- Closes the back of a toy robot's ball-shaped head, about 101 mm across.
- Datum: the flat underside, the centre line, and the upright joint with the front half.
- Front half: four bosses end 14 mm ahead of the joint, at (±22, 68 high) and (±35.5, 9.7 high), for 2.6 × 8 screws driven from behind.
- Neck: 75 across where it enters, with a flange 79.2 across lying 2.0 to 3.5 above the underside. It must not turn in the head under 2 N m.
- Ear trim on each side, 32.4 high: 21 across, with a flange 22.8 across, 48.8 to 50.2 from the centre line, shut in by the two halves.
- Crest strip over the crown, 9.8 wide, with a keel reaching down to 73.6 high and hooks 7 mm behind the joint.
- Loads: 100 N down on the crown; falls of 850 mm with a 600 g robot.
- 30,000 a year.

A fall can land on this shell, so it is PC-ABS, moulded 2.5 mm thick; the ridge along the crown brings that to over 4 mm beside the crest's slot. Inside the back I add a grid of ribs, two upright and three level, standing 7 mm off the wall. They are 1 mm thick at their foremost ends and, with draft, 1.6 mm at the back wall. Ridge and ribs can both leave sink marks outside, so look for these on the first mouldings.

The screws must reach bosses ahead of the joint. Four tubes, 8.2 mm across at the tip, run forward from the rear wall to meet them. Their 5.4 mm wells take head and driver, and 2 mm is left under each head. Long tubes need only 0.6 degrees of draft to release.

A lip 1.5 mm high steps into the front half and keeps the skins in line. Lips below and above the neck's flange trap it, and a 2 mm rib at the back enters a notch in the flange to stop it turning. Half-grooves at the ears hold the trim without glue. The crest's slot is closed from below by a trough with 1.3 mm walls, open only where the hooks pass.

The part in build123d (millimetres):

```python
"""Rear helmet.

z is up and counts from the table, so the flat underside lies at z = 113. The face looks along -y, and the joint with the
front half is at y = 0.
"""

import functools
import math
from build123d import *

SHELL = 2.5  # wall of the outer shells
WALL = 2  # wall of inner mouldings
THIN = 1.6  # wall of trim
DRAFT = 1
CORE_DRAFT = 0.6  # on long screw tubes
PLAY = 0.1
PILOT, CLEAR, BOSS, HEAD_ROOM, TUBE = 2.1, 2.9, 5.5, 5.4, 8.2  # for the 2.6 thread-forming screw
BOSS_FLOOR = 1.3  # skin left under a pilot hole
LIP, LIP_H = 1.2, 1.5  # stepped joint between the halves
HELMET = [(111, 41.2, 41.2), (121, 45, 45), (129, 47.5, 47.5), (138, 49.7, 49.7), (147, 50.7, 50.7), (156, 50.2, 50.2), (165, 47.8, 47.8), (172, 44.3, 44.3),
          (178, 40.2, 40.4), (183, 35.3, 36.4), (188, 28.4, 31), (192, 20.9, 25.2), (195, 14.9, 19.5), (197.5, 9.3, 12.6), (199.2, 4.5, 4.5)]
BALL = [(wide, z) for z, wide, _ in HELMET[:-3]] + [(12, 195.3), (3, 197.2)]  # the helmet without its ridge
CHIN_Z, CHIN_R = 113, 42  # flat underside
EAR_Z = 145.4
EAR_X = 52.3
EAR_R = 13.1
CAP_R = 10.5
CAP_FLANGE_R = 11.4
CAP_FLANGE = (48.8, 50.2)
CREST_W = 9.8
CREST_TIP = 186.6
CREST_CORNER = 4.2
CREST_TAB_Y, CREST_TAB_Z = 7, 191
CREST_SLOT = CREST_W + 0.8
TROUGH_WALL = 1.3
TOUCH_Z, TOUCH_D, TOUCH_DOTS, DOT_D = 181, 7.4, 20, 0.6  # dotted ring that marks the touch spot
VISOR = [(0, 123.5), (23.4, 124.5), (33.2, 126.7), (39.6, 130.8), (42.5, 137.3), (43.3, 146.4), (42.3, 155.4), (39.7, 163.8), (35.2, 169.7), (29.3, 173), (18.6, 175.1), (0, 175.8)]
VISOR_Y = -30  # where the opening has these sizes
FACE_Y = -20.4
FACE_SCREWS = [(-10.5, 181), (10.5, 181), (-18, 119.7), (18, 119.7)]
HELMET_SCREWS, HELMET_JOINT_Y = [(-22, 181), (22, 181), (-35.5, 122.7), (35.5, 122.7)], -14
HELMET_RIBS, RIB_START, RIB_HIGH = ((-11, 11), (133, 151, 169)), 20, 7
NECK_TOP_R = 37.5
NECK_FLANGE_R, NECK_FLANGE = 39.6, (115, 116.5)
KEY_W = 2  # rib that keeps the neck from turning
PEAR = [(41.8, 20), (44.6, 24), (47.9, 30), (51, 39), (52.6, 54), (49.7, 74), (43.6, 92), (39.4, 102.5), (37.1, 108)]
FRONT, REAR = -1, 1
LEFT, RIGHT = 1, -1


def lean(length, draft=DRAFT):
    return abs(length) * math.tan(math.radians(draft))


def across(y):
    """A sketch plane with x and z as its axes; it faces the front."""
    return Plane.XZ.offset(-y)


def block(x, y, z):
    return Solid.make_box(abs(x[1] - x[0]), abs(y[1] - y[0]), abs(z[1] - z[0]), Plane((min(x), min(y), min(z))))


def half(side):
    return block((-90, 90), (0, 90 * side), (-10, 220))


def peg(tip, root, d, draft=DRAFT):
    """A round post or core pin, d across at its tip."""
    way = Vector(root) - Vector(tip)
    plane = Plane(tip, z_dir=way)
    return Solid.make_cone(d / 2, d / 2 + lean(way.length, draft), way.length, plane) if draft else Solid.make_cylinder(d / 2, way.length, plane)


def pilot(mouth, end, d=PILOT):
    """A cored hole, d across at its mouth."""
    return peg(end, mouth, d - 2 * lean((Vector(end) - Vector(mouth)).length, CORE_DRAFT), CORE_DRAFT)


def blade(tip, root, x_dir, size, draft=DRAFT):
    """A rib or lug with draft, of this size at its tip."""
    way = Vector(root) - Vector(tip)
    more, plane = lean(way.length, draft), Plane(tip, x_dir, way)
    corner = Plane(plane.from_local_coords((-size[0] / 2, size[1] / 2)), plane.x_dir, -plane.y_dir)
    return Solid.make_wedge(size[0], way.length, size[1], -more, -more, size[0] + more, size[1] + more, corner)


def ring(outline, axis=Axis.Z):
    """A body turned from the corners (x, z) of its section."""
    return Solid.revolve(Face(Wire.make_polygon([(x, 0, z) for x, z in outline])), 360, axis)


def inset(points, depth, tangents=None, count=24):
    """Points of a curve that runs depth inside the curve through these."""
    curve = Edge.make_spline([Vector(p) for p in points], tangents)
    steps = [k / count for k in range(count + 1)]
    return [tuple(curve @ t + (curve % t).rotate(Axis.Z, 90) * depth)[:2] for t in steps]


def turned(profile, depth=0):
    """A smooth upright body, or what lies depth under its skin."""
    points = [Vector(-r, 0, z) for r, z in inset(profile, depth)]
    ends = Wire.make_polygon([points[-1], (0, 0, points[-1].Z), (0, 0, points[0].Z), points[0]], close=False)
    return Solid.revolve(Face(Wire([Edge.make_spline(points), *ends.edges()])), 360, Axis.Z)


def outline(points, depth, plane):
    """A closed, symmetric curve from the points of its right half."""
    right = inset(points, depth, [(1, 0), (-1, 0)])
    step = math.dist(*right[:2])
    halves = [([plane.from_local_coords((hand * u, v)) for u, v in right], [plane.x_dir * step * hand * way for way in (1, -1)]) for hand in (LEFT, RIGHT)]
    return Wire([Edge.make_spline(through, ways, parameters=list(range(len(right))), scale=False) for through, ways in halves])


@functools.cache
def ball(depth):
    return turned(BALL, depth)


def wall_y(profile, depth, x, z):
    """How far before or behind the centre line that skin lies at x and z."""
    points = inset(profile, depth, count=100)
    (r0, z0), (r1, z1) = next((a, b) for a, b in zip(points, points[1:]) if a[1] <= z <= b[1])
    return math.sqrt((r0 + (r1 - r0) * (z - z0) / (z1 - z0)) ** 2 - x ** 2)


def bosses(skin, spots, y, side):
    """Screw bosses from the wall on that side to the plane y, and their pilot holes."""
    profile = BALL if skin is ball else PEAR
    posts = [peg((x, y, z), (x, 60 * side, z), BOSS) & skin(LIP) for x, z in spots]
    pilots = [pilot((x, y, z), (x, side * (wall_y(profile, BOSS_FLOOR, x, z) - abs(x) / 30), z)) for x, z in spots]
    return posts, pilots


def tubes(skin, spots, y):
    """Tubes from the rear wall to the plane y, and the wells in which their screws sit."""
    posts = [peg((x, y, z), (x, 60, z), TUBE, CORE_DRAFT) & skin(LIP) for x, z in spots]
    wells = [peg((x, y + WALL, z), (x, 60, z), HEAD_ROOM, CORE_DRAFT) for x, z in spots]
    return posts, wells + [peg((x, y - 1, z), (x, y + WALL + 1, z), CLEAR, 0) for x, z in spots]


def joint_step(skin, side):
    """The rear half's lip, or the front half's rebate for it."""
    if side == REAR:
        return (skin(LIP + PLAY / 2) & block((-90, 90), (-LIP_H, 0.5), (0, 220))) - skin(SHELL + PLAY)
    return skin(LIP) & block((-90, 90), (-LIP_H - PLAY, 1), (0, 220))


@functools.cache
def helmet_skin(side):
    """One half of the helmet's outside; it leans in from the parting by the draft."""
    sections = []
    for z, wide, deep in HELMET:
        turns = [math.radians(15 * k) for k in range(13)]
        reach = [wide + (deep - wide) * math.sin(t) ** 4 for t in turns]
        points = [Vector(r * math.cos(t), side * r * round(math.sin(t), 9), z) for r, t in zip(reach, turns)]
        ways = [Vector(-lean(1), way * side, 0) * wide * turns[1] for way in (1, -1)]
        sections.append(Wire([Edge.make_spline(points, ways, parameters=list(range(13)), scale=False), Edge.make_line(points[-1], points[0])]))
    return Solid.make_loft(sections)


@functools.cache
def visor(depth):
    """The visor's opening, drawn in by depth; it narrows to the front."""
    return Solid.make_loft([outline(VISOR, depth + math.copysign(lean(y - VISOR_Y), VISOR_Y - y), across(y)) for y in (-5, -56)], ruled=True)


def foremost(edges):
    """The two halves of the visor's edge that reaches furthest to the front."""
    return edges.filter_by(lambda edge: edge.length > 100).sort_by(lambda edge: edge.bounding_box().min.Y)[:2]


def crest_way(side, grow=0, draft=CORE_DRAFT):
    """The crest's slot as seen from the front, round at the bottom and widest on the parting."""
    with BuildPart(mode=Mode.PRIVATE) as way:
        with BuildSketch(across(-LIP_H - 0.5 if side == REAR else 0)):
            with Locations((0, CREST_TIP + 15)):
                RectangleRounded(CREST_SLOT + 2 * grow, 30 + 2 * grow, CREST_CORNER + grow)
        extrude(amount=-45 * side, taper=draft)
    return way.part


def crest_trough(side):
    """Closes the crest's slot from below."""
    start = -LIP_H if side == REAR else -LIP_H - PLAY
    hooks = block((-10, 10), (-CREST_TAB_Y - THIN, CREST_TAB_Y + THIN), (CREST_TAB_Z - 0.4, 205))
    return (crest_way(side, TROUGH_WALL, -CORE_DRAFT) & ball(LIP) & block((-10, 10), (start, 50 * side), (180, 205))) - hooks


def ear_ring(section, hand=LEFT):
    return ring([(hand * x, EAR_Z + r) for x, r in section], Axis((0, 0, EAR_Z), (1, 0, 0)))


def ear_boss(hand):
    with BuildPart(mode=Mode.PRIVATE) as boss:
        with BuildSketch(Plane((0, 0, EAR_Z), (hand, 0, 0), (0, -1, 0))):
            with BuildLine():
                Polyline((46.5, EAR_R + 3.5), (46.9, 0), (EAR_X + 0.2, 0), (EAR_X, EAR_R - 0.8))
                RadiusArc((EAR_X, EAR_R - 0.8), (EAR_X - 0.8, EAR_R), -0.9)
                RadiusArc((EAR_X - 0.8, EAR_R), (46.5, EAR_R + 3.5), 6.5)
            make_face()
        revolve(axis=Axis((0, 0, EAR_Z), (1, 0, 0)))
    return boss.part


def helmet_ribs():
    """A grid inside the back of the helmet."""
    upright, level = HELMET_RIBS
    blades = [blade((x, RIB_START, EAR_Z + 10), (x, 54, EAR_Z + 10), (1, 0, 0), (1, 70), CORE_DRAFT) for x in upright]
    blades += [blade((0, RIB_START, z), (0, 54, z), (1, 0, 0), (100, 1), CORE_DRAFT) for z in level]
    return [(rib & ball(LIP)) - ball(SHELL + RIB_HIGH) for rib in blades]


side = REAR

inner, outer = CAP_FLANGE
low, high = NECK_FLANGE
with BuildPart(mode=Mode.PRIVATE) as shell:
    add(helmet_skin(side))
    add(ball(SHELL) & ring([(0, high), (NECK_TOP_R, high + 1.6), (50, high + 2.4), (60, 140), (60, 210), (0, 210)]), mode=Mode.SUBTRACT)
    add([ear_boss(hand) & half(side) for hand in (LEFT, RIGHT)])
    ears = peg((-60, 0, EAR_Z), (60, 0, EAR_Z), 2 * EAR_R + side * PLAY, 0)
    add(joint_step(ball, side) - ears, mode=Mode.ADD if side == REAR else Mode.SUBTRACT)
    # underside with the neck's hole
    add(ring([(0, 105), (50, 105), (50, CHIN_Z + 8), (CHIN_R - 0.5, CHIN_Z + 0.2), (NECK_TOP_R + 0.2, CHIN_Z), (NECK_TOP_R + 0.2, low),
              (NECK_FLANGE_R + 0.2, low + 0.1), (NECK_FLANGE_R + 0.2, high), (NECK_TOP_R - 3, high + 0.3), (NECK_TOP_R - 3, high + 2.1), (0, high + 3)]), mode=Mode.SUBTRACT)
    if side == FRONT:
        add(visor(0), mode=Mode.SUBTRACT)
        chamfer(foremost(shell.edges()), 0.8)
        add([blade((x, HELMET_JOINT_Y - 1, z - 3.5), (x, -40, z - 3.5), (1, 0, 0), (3, 3)) & ball(SHELL - 0.5) for x, z in HELMET_SCREWS[2:]])  # webs under the lower bosses
        for spots, y in ((FACE_SCREWS, FACE_Y - THIN), (HELMET_SCREWS, HELMET_JOINT_Y)):
            posts, pilots = bosses(ball, spots, y, FRONT)
            add(posts)
            add(pilots, mode=Mode.SUBTRACT)
        dots = [(spot.position.X, TOUCH_Z + spot.position.Y) for spot in PolarLocations(TOUCH_D / 2, TOUCH_DOTS, start_angle=9)]
        add([peg((x, -wall_y(BALL, DOT_D / 2, x, z), z), (x, -50, z), DOT_D, 0) for x, z in dots], mode=Mode.SUBTRACT)
    else:
        add(helmet_ribs())
        add([blade((x, 0.5, z - 3.5), (x, 40, z - 3.5), (1, 0, 0), (6, 3), CORE_DRAFT) & ball(SHELL - 0.5) for x, z in HELMET_SCREWS[2:]])  # webs under the lower tubes
        posts, wells = tubes(ball, HELMET_SCREWS, HELMET_JOINT_Y)
        add(posts)
        add(wells, mode=Mode.SUBTRACT)
    for hand in (LEFT, RIGHT):  # groove for the ear cap's flange
        add(ear_ring([(40, 0), (40, CAP_R - 0.8), (inner - 0.2, CAP_R - 0.8), (inner - PLAY, CAP_FLANGE_R + PLAY), (outer, CAP_FLANGE_R + PLAY),
                      (outer + PLAY, CAP_R + PLAY), (56, CAP_R + PLAY), (56, 0)], hand), mode=Mode.SUBTRACT)
    add(crest_trough(side))
    add(crest_way(side), mode=Mode.SUBTRACT)
    if side == REAR:
        add(block((-KEY_W / 2, KEY_W / 2), (NECK_TOP_R + 0.6, NECK_FLANGE_R + 0.6), (low - 0.5, high + 0.6)))

result = shell.part
```
